A drone pilot's camera is narrower than the bay it tilts in; this part fills the difference and sets the ends of the tilt. Datum: the tilt axis.

- The camera is 14 × 14 mm, from 2 mm ahead of the axis to 5.5 mm behind, with an M2 thread in each side on the axis. Its lens, 8.6 mm across, points forward.
- The bay is 19.4 mm wide and leans 6° aft. Its roof is 7.65 mm above the axis.
- M2 screws come in from both sides on the axis. Tightening them must hold the angle.
- Fixed stops stand 7.3 to 9.7 mm from the middle on both sides. One is a flat face in line with the axis, leaning 35° aft of the bay's upright. The other is a 4.6 mm round boss, 6.5 mm below the axis along the bay's upright.
- Travel: level to 30° up.
- The camera weighs 2 g. Make 2,000 a year.

The shape is small, lightly loaded and full of odd angles, which suits sintered PA12: no tooling, and the stop faces come out of the printer.

Two side blocks, each 2.4 mm thick, fill the bay with 0.15 mm of play on either face. Ramped pads, 5 mm across, stand round the screw holes and take up that play. The screws squeeze them, and the friction holds the angle.

A front plate 1.2 mm thick joins the blocks, so both sides turn together. The lens looks out through a 9 mm hole, and the camera goes in from behind.

Each block has a round hub of 4 mm radius with two projections reaching 7.2 mm, short of the bay's roof. The upper one has its face at 79° above aft, so it lies flat on the leaning stop at 30° of tilt. The lower one meets the round boss when the camera is level.

CAD program (build123d, mm):

```python
"""Camera adapter. Widens the 14 mm camera to the bay. Its horns, the upper projections, meet the leaning stops, and its lugs, the lower ones, the round bosses, face on."""

import math
from build123d import *

M2_CLEAR = 2.2
LEAN = 6
TILT_MAX = 30
BAY = 19.4
LOCK_DROP = 6.5
PLAY = 0.15
CLAMP_PAD_D = 5
KEY_DRAFT = 30
LOCK_BOSS_D = 4.6
STOP_AT = 35
CAMERA_W = 14
CAMERA_FRONT = 2
LENS_D = 8.6
ADAPTER_HUB, ADAPTER_HORN, ADAPTER_FACE, ADAPTER_BROW, LUG_SPAN = 4, 7.2, 1.2, 5.8, 18


def polar(r, angle):
    return r * math.cos(math.radians(angle)), r * math.sin(math.radians(angle))


def outline(corners):
    """A face from corners (x, y) or (x, y, radius)."""
    points, runs = [Vector(c[0], c[1]) for c in corners], []
    for k, corner in enumerate(corners):
        p, radius = points[k], corner[2] if len(corner) > 2 else 0
        a, b = (points[k - 1] - p).normalized(), (points[(k + 1) % len(points)] - p).normalized()
        half = math.radians(a.get_angle(b)) / 2
        reach = radius / math.tan(half)
        runs.append([p + a * reach, p + (a + b).normalized() * (radius / math.sin(half) - radius), p + b * reach] if radius else [p])
    edges = []
    for run, following in zip(runs, runs[1:] + runs[:1]):
        edges += [Edge.make_three_point_arc(*run)] if len(run) > 1 else []
        edges += [Edge.make_line(run[-1], following[0])] if (run[-1] - following[0]).length > 1e-6 else []
    face = Face(Wire(edges))
    return face if face.normal_at().Z > 0 else -face


def both_sides(half):
    """The corners of a half, and those of its mirror image."""
    return [*half, *((-x, *rest) for x, *rest in reversed(half) if x)]


horn = 90 - STOP_AT + TILT_MAX - LEAN
lug = 270 - LEAN - math.degrees(math.asin(LOCK_BOSS_D / 2 / LOCK_DROP))
inner, outer, face = CAMERA_W / 2 + PLAY, BAY / 2 - PLAY, -CAMERA_FRONT - ADAPTER_FACE
with BuildPart() as adapter:
    with BuildSketch(Plane.YZ.offset(inner)):
        add(outline([(0, 0), polar(ADAPTER_HORN, horn), (face, ADAPTER_BROW), (-ADAPTER_HUB, 0), (*polar(ADAPTER_HORN, lug - LUG_SPAN), 0.5), polar(ADAPTER_HORN, lug)]))
        Circle(ADAPTER_HUB)
    extrude(amount=outer - inner)
    for x, outward in ((inner, -1), (outer, 1)):
        with BuildSketch(Plane.YZ.offset(x)):
            Circle(CLAMP_PAD_D / 2)
        extrude(amount=outward * PLAY, taper=2 * KEY_DRAFT)
    mirror(about=Plane.YZ)
    with BuildSketch(Plane.XZ.offset(CAMERA_FRONT)):
        add(outline(both_sides([(inner, -CAMERA_W / 2, 1), (inner, ADAPTER_BROW)])))
        Circle(LENS_D / 2 + 0.2, mode=Mode.SUBTRACT)
    extrude(amount=ADAPTER_FACE)
    with BuildSketch(Plane.YZ):
        Circle(M2_CLEAR / 2)
    extrude(amount=BAY, both=True, mode=Mode.SUBTRACT)

result = adapter.part
```
